- Inner half of a crawler's gear case: two legs, each with five gears in a row. It holds the shafts' inner ends and joins the case to the body.
- Datum: body's middle axle on the joint face; u forward, v up.
- Input shafts pass through at (±80, 0). Wheel axles end 6.5 mm beyond the joint at (±171.8, −131.1). Bearings on all four: 28 × 7 mm, 0.2 end float.
- Three 10 mm idler pins, evenly spaced between, stand 6 mm out.
- The case has M4 threads 25 mm either side of each leg's line, midway between gears, and cord seals.
- Tubes from the body, 48 mm across, seal round the inputs; three M4 on 39 mm.
- A brace bolts through to the case: M8 at (±21, −54), (±63, −54). Dowels, 6 mm: (±76, −54).
- Loads: 1.2 kN per wheel bearing, 1 kN per idler pin.
- 10 m of water. 300 a year.

Ten shafts and pins must line up with their seats in the case, so every seat and both dowel holes are bored from the joint face in one set-up. One dowel hole is round and the other a slot, which only clocks the lid and does not fight the first.

The plate is 9 mm thick: a 7 mm bearing with 0.2 mm of float, and metal behind it. At the wheels and idlers the holes stay blind, so only the two inputs need shaft seals. A pin at 1 kN on 6 mm of length presses with 17 MPa.

On the body's side, recesses 1 mm deep centre the tubes, each with an O-ring groove. The tubes' screws are countersunk from the joint face, before the case is closed. Three jacking holes push the lid off its seal, and a plug at each foot drains and tests the leg. The lid is milled from 6061 and hard-anodised.

CAD program (build123d, mm):

```python
"""Case lid. z = 0 on the face that looks at the body."""

import math
from build123d import *

Z = Vector(0, 0, 1)
BOTH = (-1, 1)


def polar(radius, angle):
    return radius * math.cos(math.radians(angle)), radius * math.sin(math.radians(angle))


def bolt_circle(d, count, start=0):
    return [polar(d / 2, start + 360 * k / count) for k in range(count)]


def on(face, pattern, lift=0):
    return [face * Pos(u, v, lift) for u, v in pattern]


def up(z):
    return Pos(0, 0, z)


FLIP = Rot(180, 0, 0)
CLEARANCE = {2: 2.4, 2.5: 2.9, 3: 3.4, 4: 4.5, 5: 5.5, 6: 6.6, 8: 9}  # ISO 273
SINK = 2.24  # ISO 10642 head, in thread diameters
GLAND = {1: (1.3, 0.8), 1.5: (2.1, 1.15), 2: (2.7, 1.5)}  # ISO 3601 groove width and depth, by cord
BEARINGS = {6001: (12, 28, 8), 6002: (15, 32, 9), 6004: (20, 42, 12), 6802: (15, 24, 5), 6803: (17, 26, 5), 6804: (20, 32, 7), 6902: (15, 28, 7), 6903: (17, 30, 7)}  # ISO 15
LEAD_IN = 0.5
TIGHT = 0.02
END_FLOAT, PIN_PLAY = 0.2, 0.06  # of a shaft between two bearings, of an idler's pin in its cover
HOUSING = {d: d - 0.01 for d in (24, 26, 28, 30, 32, 42)}  # N7
SLIDING = {d: d + 0.02 for d in (28, 32)}  # H7, so that covers come off by hand
MODULE = 2
TEETH = 20
GEAR_STEP = MODULE * TEETH
TRAIN = [k * GEAR_STEP for k in range(-2, 3)]
WAIST = 25
WAIST_SCREWS = [(u + GEAR_STEP / 2, s * WAIST) for u in TRAIN[:-1] for s in BOTH]
IDLER_PIN = 10
LEG_ANGLE = 35  # from upright
AXLE_Y = TRAIN[-1]
LEG_DROP, LEG_SPREAD = polar(4 * GEAR_STEP, LEG_ANGLE)
WHEEL_Y = AXLE_Y + LEG_SPREAD
BODY_LOW = -30
BELLY_T = 4
LID_X = 108
LID_T = 9
HUMP_R, SADDLE, ARCH = 31, (34, -12), -111
FOOT = [(42, -6), (18, -33), (-22, -49), (-34, -49)]  # from the wheel axle
LEGS = [Pos(s * (AXLE_Y + WHEEL_Y) / 2, -LEG_DROP / 2) * Rot(0, 0, s * LEG_ANGLE - 90) for s in BOTH]
INPUTS, OUTPUTS = [(s * AXLE_Y, 0) for s in BOTH], [(s * WHEEL_Y, -LEG_DROP) for s in BOTH]
CASE_PLUGS, JACKING = [(u, v - 19) for u, v in OUTPUTS], [(s * (WHEEL_Y - 14), -LEG_DROP - 36) for s in BOTH] + [(0, -26)]
BOSS_D = 48
BOSS_SCREWS = bolt_circle(39, 3, 90)
BOSS_END = LID_X + 1
BRACE_TOP, BRACE_BOLT_DROP = BODY_LOW - BELLY_T, 20
BRACE_BOLTS = (-63, -21, 21, 63)
CASE_DOWELS = [(s * 76, BRACE_TOP - BRACE_BOLT_DROP) for s in BOTH]  # behind the brace's flange


def section(*points):
    """Half section of a round piece: corners (diameter, z), or (diameter, z, chamfer)."""
    spots, outline = [Vector(p[0] / 2, 0, p[1]) for p in points], []
    for k, (point, spot) in enumerate(zip(points, spots)):
        if len(point) > 2 and point[2]:
            outline += [spot + (other - spot).normalized() * point[2] for other in (spots[k - 1], spots[(k + 1) % len(spots)])]
        else:
            outline.append(spot)
    return Face(Wire.make_polygon(outline))


def cut(places, tool):
    with Locations(*places):
        add(tool, mode=Mode.SUBTRACT)


def bore(places, *steps, lead=0, point=False):
    """Stepped holes, (diameter, depth) from the mouth inward."""
    outline, depth = [(0, 0), (steps[0][0] + 2 * lead, 0)], lead
    for k, (d, end) in enumerate(steps):
        outline += [(d, -depth)] * bool(k or lead) + [(d, -end)]
        depth = end
    tip = steps[-1][0] / 2 / math.tan(math.radians(59)) if point else 0
    cut(places, Solid.revolve(section(*outline, (0, -depth - tip)), 360, Axis.Z))


def countersink(places, d, through):
    bore(places, (CLEARANCE[d], through), lead=(SINK * d - CLEARANCE[d]) / 2)


def seat(number, sunk=0, sizes=HOUSING):
    """The step that takes a ball bearing."""
    return sizes[BEARINGS[number][1]], BEARINGS[number][2] + sunk


def rebate(d):
    """The step for a 1 mm O-ring under the flange of a fitting."""
    return d + 2 * GLAND[1][0], GLAND[1][1]


def pocket(places, sketch, depth):
    cut(places, Solid.extrude(sketch.face(), -depth * Z))


def seal_groove(places, line, cord):
    """Face groove for an O-ring; line(grow) is the area inside its centre line, grown by so much."""
    width, depth = GLAND[cord]
    pocket(places, line(width / 2).face() - line(-width / 2).face(), depth)


def slot(length, width):
    with BuildSketch(mode=Mode.PRIVATE) as area:
        SlotOverall(length, width)
    return area.sketch


def ring_line(inside, cord):
    return lambda grow: Face(Wire.make_circle((inside + cord) / 2 + grow))


def case_outline():
    """Two humps over the input shafts, two legs down to the wheels, and the arch between them."""
    half = [SADDLE, (AXLE_Y, HUMP_R / math.sin(math.radians(LEG_ANGLE))), *[(WHEEL_Y + u, v - LEG_DROP) for u, v in FOOT]]
    points = [(-u, v) for u, v in half[::-1]] + half
    with BuildSketch(mode=Mode.PRIVATE) as area:
        with BuildLine():
            Polyline(*points)
            ThreePointArc(points[-1], (0, ARCH), points[0])
        make_face()
        fillet(area.vertices().group_by(Axis.Y)[-1], HUMP_R)
        fillet([v for v in area.vertices() if abs(v.X) < SADDLE[0] + 1], 16)
        fillet([v for v in area.vertices() if v.Y < -LEG_DROP], 5)
    return area.sketch


def in_legs(face, pattern):
    return [place for leg in LEGS for place in on(face * leg, pattern)]


joint = up(LID_T)
with BuildPart() as lid:
    extrude(case_outline(), LID_T, dir=Z)
    chamfer(lid.edges().group_by(Axis.Z)[0], 1)
    bore(on(joint, INPUTS), seat(6902, END_FLOAT, SLIDING), (23, LID_T), lead=LEAD_IN)
    bore(on(joint, OUTPUTS), seat(6902, END_FLOAT, SLIDING), (23, 7.6), lead=LEAD_IN)
    bore(in_legs(joint, [(u, 0) for u in TRAIN[1:-1]]), (IDLER_PIN + PIN_PLAY, 6.5), lead=LEAD_IN)
    bore(on(FLIP, INPUTS), (BOSS_D, BOSS_END - LID_X))
    seal_groove(on(FLIP, INPUTS, LID_X - BOSS_END), ring_line(45, 1), 1)
    countersink([place for boss in on(joint, INPUTS) for place in on(boss, BOSS_SCREWS)], 4, LID_T)
    countersink([place * FLIP for place in in_legs(up(0), WAIST_SCREWS)], 4, LID_T)
    bore(on(joint, [(u, BRACE_TOP - BRACE_BOLT_DROP) for u in BRACE_BOLTS]), (CLEARANCE[8], LID_T))
    bore(on(joint, CASE_DOWELS[:1]), (6 + TIGHT, LID_T))
    pocket(on(joint, CASE_DOWELS[1:]), slot(7.5, 6 + TIGHT), LID_T)  # the second dowel only clocks it
    bore(on(joint, JACKING), (5, LID_T))
    bore([place * FLIP for place in on(up(0), CASE_PLUGS)], rebate(5), (5, LID_T))  # to drain, grease and leak-test each leg

result = lid.part
```
